Design the wheel of a 3.1 kg rover that drives on loose, dry soil and on laboratory floors, with its axle 84 mm above the ground. It seats on a motor's flange, 20.5 mm across, with a pilot 8 mm in diameter and 2 mm high and eight M2 threads evenly spaced on a 16 mm circle, of which four are used; a metal clamping disc, 20 mm across with an 8 mm spigot 2 mm long, presses on it from outside. Measured from that seat, the motor's face lies 2 mm behind, and motor and mount fill a radius of 42 mm back to 14 mm, and 59 mm from there to 24 mm. The wheel's middle should lie over the motor, to spare its bearing. It carries 65 N upward, 15 N sideways and 2.3 N m in a jam, and 24 are needed a year.

To bring the load over the motor, I put the hub at the outer face and let the 29 mm wide rim reach back 22 mm behind the seat. PETG, printed with the outer face down, lays its layers along the spokes and round the rim.

Twenty-one grousers, 10 mm high, bite into the soil. The rim under them is 2 mm thick. With 65 N midway between two spokes it bends at about 65 × 33 / 8 = 270 N mm, or 14 MPa.

Twelve spokes of 5 × 5 mm share the jam torque at about 7 MPa each. They lie at the outer face, so each one forks back to the rim's inner edge, which would otherwise overhang by 24 mm. The window under each fork has a roof no flatter than 45°, so it prints without support.

The hub is 7 mm thick at the seat and has an 8.3 mm bore, which centres on the pilot from behind and takes the spigot in front.

The model, in build123d:

```python
"""Wheel. The outer face lies on z = 0."""

from build123d import *

M2_CLEAR = 2.4
LEAD_IN = 0.4
RIM_R, RIM_T, RIM_W = 74, 2, 29
GROUSERS, GROUSER_H, GROUSER_T, GROUSER_CORNER = 21, 10, 2, 3
SPOKES, SPOKE_W, SPOKE_T, SPOKE_BLEND = 12, 5, 5, 1.5
BRACE_FROM, BRACE_KNEE, BRACE_T = 44, (62, 12.5), 2  # each spoke forks to the rim's inner edge
HUB_D, HUB_L, HUB_BORE = 35, 7, 8.3
HORN_D = 20.5
HORN_PCD = 16
DOWN = (Align.CENTER, Align.CENTER, Align.MAX)


def facing(at, way, x=None):
    """A place whose z points that way."""
    return Plane(at, x_dir=x, z_dir=way).location


def drill(d, depth, mouth=LEAD_IN):
    """A hole down from z = 0 with a lead-in at its mouth, as a solid to take away."""
    with BuildPart() as hole:
        with BuildSketch(Plane.XZ):
            Polygon((0, -depth), (d / 2, -depth), (d / 2, -mouth), (d / 2 + mouth, 0), (0, 0), align=None)
        revolve(axis=Axis.Z)
    return hole.part


bore, tip = RIM_R - RIM_T, RIM_R + GROUSER_H
with BuildPart() as grouser:
    with BuildSketch(Plane.XZ) as blade:
        Polygon((bore + 1, -RIM_W), (tip, -RIM_W), (tip, 0), (bore + 1, 0), align=None)
        fillet(blade.vertices().group_by(Axis.X)[-1], GROUSER_CORNER)
    extrude(amount=GROUSER_T / 2, both=True)
knee_r, knee_z = BRACE_KNEE
with BuildPart() as spoke:
    with BuildSketch(Plane.XZ):
        with BuildLine():
            Polyline((BRACE_FROM, -SPOKE_T), (HUB_D / 2 - 1, -SPOKE_T), (HUB_D / 2 - 1, 0), (bore + 1, 0), (bore + 1, -RIM_W), (bore - 1, -RIM_W))
            ThreePointArc((bore - 1, -RIM_W), (knee_r, -knee_z), (BRACE_FROM, -SPOKE_T))
        make_face()
        with BuildLine():  # the window under the brace, whose roof is nowhere flatter than 45 degrees
            under = Vector(knee_r, -knee_z) + Vector(1, 1).normalized() * BRACE_T
            Polyline(under, (under.X + under.Y + SPOKE_T, -SPOKE_T), (RIM_R, -SPOKE_T), (RIM_R, -RIM_W), (bore - 1 + BRACE_T, -RIM_W))
            TangentArc(under, (bore - 1 + BRACE_T, -RIM_W), tangent=(1, -1))
        make_face(mode=Mode.SUBTRACT)
    extrude(amount=SPOKE_W / 2, both=True)
with BuildPart() as wheel:
    with BuildSketch():
        Circle(RIM_R)
        Circle(bore, mode=Mode.SUBTRACT)
    extrude(amount=-RIM_W)
    with BuildSketch() as star:  # hub and spokes, blended into each other and into the rim
        Circle(bore)
        Circle(HUB_D / 2, mode=Mode.SUBTRACT)
        with PolarLocations(RIM_R / 2, SPOKES):
            Rectangle(RIM_R, SPOKE_W, mode=Mode.SUBTRACT)
        windows = [window.fillet_2d(SPOKE_BLEND, window.vertices()) for window in star.faces()]
        Circle(RIM_R)
        add(windows, mode=Mode.SUBTRACT)
    extrude(amount=-SPOKE_T)
    Cylinder(HORN_D / 2, HUB_L, align=DOWN)
    with PolarLocations(0, SPOKES):
        add(spoke.part)
    with PolarLocations(0, GROUSERS):
        add(grouser.part)
    with Locations(Location(), facing((0, 0, -HUB_L), (0, 0, -1))):
        add(drill(HUB_BORE, HUB_L / 2), mode=Mode.SUBTRACT)
    with PolarLocations(HORN_PCD / 2, 4):
        Hole(M2_CLEAR / 2)

result = wheel.part
```
